- The coupler of a parallel linkage: it carries a crank's motion up to a lever on a robot's elbow, 900 mm away between pin centres.
- Force along it: 8.8 kN, push and pull, at the ends of the linkage's range.
- Each end turns on a sealed double-row bearing, 47 mm outside and 20.6 mm wide. Its middle lies 14 mm from the lever's face.
- Beside each bearing, toward the lever, sits an earthing ring 41 mm outside and 1.5 mm thick.
- The lever's face and the crank's face lie in planes 29 mm apart; the part moves between them.
- The robot's upper arm comes within 33 mm of the line between the pins.
- Paint booth, wiped with solvent.
- 150 a year.

A long strut that is pushed as hard as it is pulled is sized by buckling. Flat 6061 bar, 30 mm wide and 26 mm thick, buckles at π² × 69 000 × 43 900 / 900² = 37 kN, four times the load. The plain stress is only 11 MPa, so steel would add weight for nothing. The thickness leaves 2 mm to the lever's plane and 1 mm to the crank's.

Each eye has a 30 mm radius round the 47 mm bearing seat. Its thinnest section, across the seat and its circlip groove, has about 340 mm² and sees 26 MPa. The bearing is held between a shoulder and the circlip, and the 41 mm bore in that shoulder takes the earthing ring. R 12 blends lead from eye to shank.

Both eyes are bored in one set-up, so the bores are parallel and their distance is true. They then hold the bar while its outline is milled.

The model, in FreeCAD:

```python
"""Rod. The crank's pin stands at the origin and the lever's at y = 900; the lever's face lies at z = 31, the crank's at z = 60."""

import math

import FreeCAD as App
import Part
from FreeCAD import Vector

ARM_LENGTH = 900
ROD_SEAT = 46.975
CIRCLIPS = {47: (49.5, 1.85, 1.75, 4.4, 6.4), 62: (65, 2.15, 2, 5.5, 7.3)}  # DIN 472, by the bore: the groove's diameter and width; the ring's thickness, breadth and lugs
WIDTH_3204 = 20.6
LEAD_IN = 0.5
ROD_START, ROD_MIDDLE, ROD_END, ROD_WIDTH, ROD_EYE_R, ROD_SHOULDER = 33, 45, 59, 30, 30, 41  # the bearings' middle lies 14 from the lever's face and 15 from the crank's
ROD_BEARING, ROD_BEARING_TOP = ROD_MIDDLE - WIDTH_3204 / 2, ROD_MIDDLE + WIDTH_3204 / 2


def rod(d, z0, z1, at=(0, 0)):
    return Part.makeCylinder(d / 2, z1 - z0, Vector(*at, z0))


def seat(d, floor, mouth, at=(0, 0)):
    """A bore with a lead-in at its mouth."""
    lead = Part.makeCone(d / 2, d / 2 + LEAD_IN, LEAD_IN, Vector(*at, mouth - LEAD_IN))
    return rod(d, floor, mouth, at).fuse(lead)


def circlip_groove(bore, z):
    d, width = CIRCLIPS[bore][:2]
    return d, z, z + width


PIVOT = (0, ARM_LENGTH)


def rod_sketch():
    r = 12  # fillets between the eyes and the shank
    half = ROD_WIDTH / 2
    # centre of the fillet beside the eye at the origin
    cx = half + r
    cy = math.sqrt((ROD_EYE_R + r) ** 2 - cx ** 2)
    a = math.atan2(cy, cx) / 2
    # the fillet's ends on the shank and on the eye, and its middle
    shank = (half, cy)
    middle = (cx - r * math.cos(a), cy - r * math.sin(a))
    eye = (cx * ROD_EYE_R / (ROD_EYE_R + r), cy * ROD_EYE_R / (ROD_EYE_R + r))

    def low(p, side):
        return Vector(side * p[0], p[1], ROD_START)

    def high(p, side):
        return Vector(side * p[0], ARM_LENGTH - p[1], ROD_START)

    curves = [
        Part.LineSegment(low(shank, 1), high(shank, 1)),
        Part.Arc(high(shank, 1), high(middle, 1), high(eye, 1)),
        Part.Arc(high(eye, 1), Vector(0, ARM_LENGTH + ROD_EYE_R, ROD_START), high(eye, -1)),
        Part.Arc(high(eye, -1), high(middle, -1), high(shank, -1)),
        Part.LineSegment(high(shank, -1), low(shank, -1)),
        Part.Arc(low(shank, -1), low(middle, -1), low(eye, -1)),
        Part.Arc(low(eye, -1), Vector(0, -ROD_EYE_R, ROD_START), low(eye, 1)),
        Part.Arc(low(eye, 1), low(middle, 1), low(shank, 1)),
    ]
    return Part.Face(Part.Wire([c.toShape() for c in curves]))


part = rod_sketch().extrude(Vector(0, 0, ROD_END - ROD_START))
for at in ((0, 0), PIVOT):
    part = part.cut(seat(ROD_SEAT, ROD_BEARING, ROD_END, at))
    part = part.cut(rod(ROD_SHOULDER, ROD_START, ROD_BEARING, at))
    part = part.cut(rod(*circlip_groove(47, ROD_BEARING_TOP), at))

result = part.removeSplitter()
Part.show(result)
```
